High-pressure water has to get from a lance's brass valve body up to its rinse nozzle. The body's socket is 12.1 mm in bore and 8 mm deep, and points forward and up at 45°. From the centre of that socket's floor, the floor of the nozzle holder's socket lies 117 mm forward and 59 mm up; it is 12.1 mm in bore, 10 mm deep and level. The line carries 600 l/h of water at up to 60 °C, is rated for 300 bar with a 450 bar proof, and is the only support of the nozzle. A knock of 100 N may press down 39 mm ahead of the holder's socket floor. Yearly need: 20,000.

The line is also a bracket, so bending matters as much as pressure. I take stainless 304 tube, 12 mm outside with a 2.5 mm wall. The knock acts 150 mm ahead of the point where the tube leaves the body: 15 N·m on 150 mm³ is 100 MPa. Pressure of 300 bar adds 61 MPa of hoop stress at the bore. Annealed 304 yields at about 205 MPa, which matters because brazing softens the ends.

One 45° bend joins the two directions. Its radius of 30 mm is 2.5 times the diameter, which a plain bending tool forms without kinking. Straight lengths of about 71 and 46 mm remain, so both ends enter their sockets fully.

Silver brazing fills the 0.05 mm gap a side. The shorter joint has 12π x 8 = 302 mm², and the 3.45 kN of pressure thrust loads it to 11 MPa. The 7 mm bore passes 600 l/h at 4.3 m/s.

The model, in CadQuery:

```python
"""Rinse tube.

Forward is -X and up is +Z. The centre of the body socket's floor is not the
origin but lies at X -13.02, Y 0, Z 12.02.
"""

import math

import cadquery as cq

RINSE_X, RINSE_ANGLE, RINSE_Z = -1, 45, 71
BRANCH_L = 25
TUBE_IN = 8
TUBE_D, BEND_R = 12, 30
RINSE_SEAT_X = -150
HOLDER_L = 30
HOLDER_TAIL_L = 10
TUBE_WALL = 2.5
TUBE_END_X = RINSE_SEAT_X + HOLDER_L - HOLDER_TAIL_L
SLOPE = cq.Vector(
    -math.cos(math.radians(RINSE_ANGLE)), 0, math.sin(math.radians(RINSE_ANGLE))
)
TUBE_FOOT = cq.Vector(RINSE_X, 0, 0) + SLOPE * (BRANCH_L - TUBE_IN)
TUBE_KNEE = cq.Vector(RINSE_X, 0, 0) + SLOPE * (RINSE_Z / SLOPE.z)

# The bend starts and ends this far from the knee
BEND_SETBACK = BEND_R * math.tan(math.radians(RINSE_ANGLE / 2))
BEND_START = TUBE_KNEE - SLOPE * BEND_SETBACK

path = (
    cq.Workplane("XZ")
    .moveTo(TUBE_FOOT.x, TUBE_FOOT.z)
    .lineTo(BEND_START.x, BEND_START.z)
    .tangentArcPoint((TUBE_KNEE.x - BEND_SETBACK, RINSE_Z), relative=False)
    .lineTo(TUBE_END_X, RINSE_Z)
)

tube = (
    cq.Workplane(cq.Plane(origin=TUBE_FOOT, xDir=(0, 1, 0), normal=SLOPE))
    .circle(TUBE_D / 2)
    .circle(TUBE_D / 2 - TUBE_WALL)
    .sweep(path)
)

result = tube
```
